- Sets the height of one corner of a welding table by screwing in and out of its leg.
- Datum: upper face of the 6 mm plate it stands on, which has an 18 mm hole and is welded from below.
- Leg: an M16 x 2 thread, 20 mm long, starting 38 mm up at the normal setting. From there the leg must rise 50 mm and come down 9 mm, with its thread always filled.
- An M16 locknut, 14.8 mm high and 24 mm across flats, jams against the leg from below.
- Turned by a spanner just above the plate, among screw heads 6 mm high.
- The user needs a warning at the upper limit; the stem must still come out for service.
- Loads: 6.3 kN down; 162 Nm of bending at the leg when raised fully.
- 1200 a year.

Bending governs. 162 Nm on the M16 thread's 13.5 mm root is about 670 MPa, so structural steel would bend. 23MnB4 is soft enough to weld as turned; hardened and tempered afterwards to 33 HRC, it yields at 900 MPa.

The length follows from the travel: 38 + 50 + 20 mm, plus a 1.5 mm end chamfer, gives 109.5 mm, rounded up to 110 mm.

It is turned from 24 mm hexagon bar, which leaves a collar that takes the same spanner as the locknut. The collar is 10 mm high, so 4 mm of it stands above the screw heads. Above it comes 4 mm of thread run-out. A spigot, 17.6 mm across and 2 mm long, centres the stem in its plate for the weld.

A ring 3 mm wide is turned to 14.5 mm and comes out from under the locknut at full height. It is shallower than the thread, so it doesn't weaken the stem.

The part in OpenSCAD (millimetres):

```openscad
// Stem. M16 stem, turned from hexagon bar; the collar stands on z = 0.

$fn = 96;

HEIGHT = 880;
TOP_T = 12;
UNDERSIDE = HEIGHT - TOP_T;
LEG_L = 745;
LEG_Z = UNDERSIDE - LEG_L;
CAP_RECESS = 3;  // the leg's thread is in a cap, welded in this far above the leg's lower end
CAP_Z = LEG_Z + CAP_RECESS;
CASTOR_H = 82;
ADAPTER_T = 6;
RISE = 50;
STEM_Z = CASTOR_H + ADAPTER_T;
M16 = 16;
M16_AF = 24;
COLLAR_H = 10;
STEM_L = 110;
STEM_CHAMFER = 1.5;
LOCKNUT_H = 14.8;
SPIGOT_D = 17.6;
SPIGOT_L = 2;
MARK_D = 14.5;  // a ring, shallower than the thread, that comes out of the locknut at full height
MARK_W = 3;
MARK_TOP = CAP_Z - LOCKNUT_H - STEM_Z + RISE;
eps = 0.01;

module collar() {
    cylinder(r = M16_AF / 2 / cos(30), h = COLLAR_H, $fn = 6);
}

module shank() {
    rotate_extrude()
        polygon([
            [0, 0],
            [M16 / 2, 0],
            [M16 / 2, STEM_L - STEM_CHAMFER],
            [M16 / 2 - STEM_CHAMFER, STEM_L],
            [0, STEM_L]
        ]);
}

module spigot() {
    translate([0, 0, -SPIGOT_L])
        cylinder(d = SPIGOT_D, h = SPIGOT_L + eps);
}

module mark() {
    translate([0, 0, MARK_TOP - MARK_W])
        linear_extrude(MARK_W)
            difference() {
                circle(r = M16);
                circle(d = MARK_D);
            }
}

module stem() {
    difference() {
        union() {
            collar();
            shank();
            spigot();
        }
        mark();
    }
}

stem();
```
